Give a robot thumb its soft end. The part must grip objects, pass their pressure on to a touch film, and be easy to renew when worn. 300 a year, plus spares.

Origin on the end joint's pin, y to the back, z to the tip:
- Metal core: 10 mm wide, y -3.4 to 3.4, rounded end at z = 20. Near the joint it reaches back to y = 6.5.
- Touch film on the core's front: 9.6 × 14.4 mm with its upper end a half circle, 0.4 mm thick, from z = 5.3. Its thin tail runs down to the joint at x < 0.
- The neighbouring cover has two lugs of 4.4 mm radius round the pin, outside x = ±5. The tip folds 31° between them, starting from 10° back. Behind the pin the cover ends level with it.

The thumb presses with 15 N about 15 mm above the pin. The finished tip may reach z = 27 and be 19 mm wide. It is used indoors, at room temperature.

The tip has to be soft over the film and still stay on the core. Silicone does both: it grips, springs back and can be peeled off. I mould it as one thick cap, because the outside is a smooth closed form and the inside can be shaped by one straight core.

In front of the film the rubber is about 3.4 mm thick where the load acts. That spreads a hard edge over several sensing cells. Over the film's area, 15 N is about 0.12 MPa. Beyond the metal end there are 4 mm of rubber, up to z = 24. The greatest width is about 16.4 mm, just above the side recesses.

Apart from up to 0.5 mm near its mouth, the cavity follows the metal core and film without clearance, so the cap sits snugly; a dab of peelable silicone holds it. Two side recesses of 4.7 mm radius clear the lugs by 0.3 mm as the tip folds. The cap starts at z = 2, so its rear stays 0.4 mm off the cover's edge when the tip leans back. A small channel at one side keeps the film's tail from being squeezed.

CAD program (CadQuery, mm):

```python
"""Thumb fingertip cap."""

import cadquery as cq

THUMB_END = 24
OUTER_HALF = 5
PADDLE_HALF = 3.4
PADDLE_TOP = 20
ARRAY_THICK = 0.4
ARRAY_FROM = 5.3
BOSS_GAP = 0.3
THUMB_LUG_R = 4.4
SEAM = 0.1
THUMB_CAP = [(2, -8.4, 8.4, -6.6, 9, 0.5, 0.75, 0.8), (8, -8, 8, -7.4, 7.5, 0, 0.72, 0.72),
             (15, -7.6, 7.6, -7.2, 6, -0.3, 0.72, 0.76), (19.5, -6.3, 6.3, -6, 4.8, -0.4, 0.65, 0.68),
             (22.4, -4.1, 4.1, -3.9, 3.3, -0.2, 0.6, 0.6), (THUMB_END, -1, 1, -1.1, 0.9, -0.1, 0.55, 0.55)]


def section(z, x0, x1, y0, y1, mid, front, back):
    x = (x0 + x1) / 2
    ring = [cq.Vector(u, v, z) for u, v in ((x1, mid), (x1, y1), (x, y1), (x0, y1), (x0, mid), (x0, y0), (x, y0), (x1, y0), (x1, mid))]
    quarters = [(*ring[2 * k:2 * k + 3], full) for k, full in enumerate((back, back, front, front))]
    return cq.Wire.assembleEdges(
        [cq.Edge.makeBezier([a, a + (corner - a) * full, b + (corner - b) * full, b]) for a, corner, b, full in quarters]
    )


def skin(rows):
    return cq.Workplane(obj=cq.Solid.makeLoft([section(*row) for row in rows]))


def paddle_room():
    """The end core and its touch array, seen from the side."""
    front = -PADDLE_HALF - ARRAY_THICK
    outline = [(front, -1), (6.5, -1), (PADDLE_HALF, 5), (PADDLE_HALF, PADDLE_TOP + 1), (front, PADDLE_TOP + 1)]
    rounded = cq.Workplane("XZ").slot2D(2 * PADDLE_TOP, 2 * OUTER_HALF, 90).extrude(10, both=True)
    return cq.Workplane("YZ").polyline(outline).close().extrude(OUTER_HALF, both=True).intersect(rounded)


def thumb_cap_room():
    room = paddle_room()
    lug = (
        cq.Workplane("YZ")
        .workplane(offset=OUTER_HALF - SEAM)
        .circle(THUMB_LUG_R + BOSS_GAP)
        .extrude(10 - (OUTER_HALF - SEAM))
    )
    room = room.union(lug).union(lug.mirror("YZ"))
    # way for the touch array's tail
    tail = (
        cq.Workplane("XY")
        .box(OUTER_HALF - 1, 4.6, ARRAY_FROM + 1, centered=False)
        .translate((-OUTER_HALF, -4.6, 0))
    )
    return room.union(tail)


result = skin(THUMB_CAP).cut(thumb_cap_room())
```
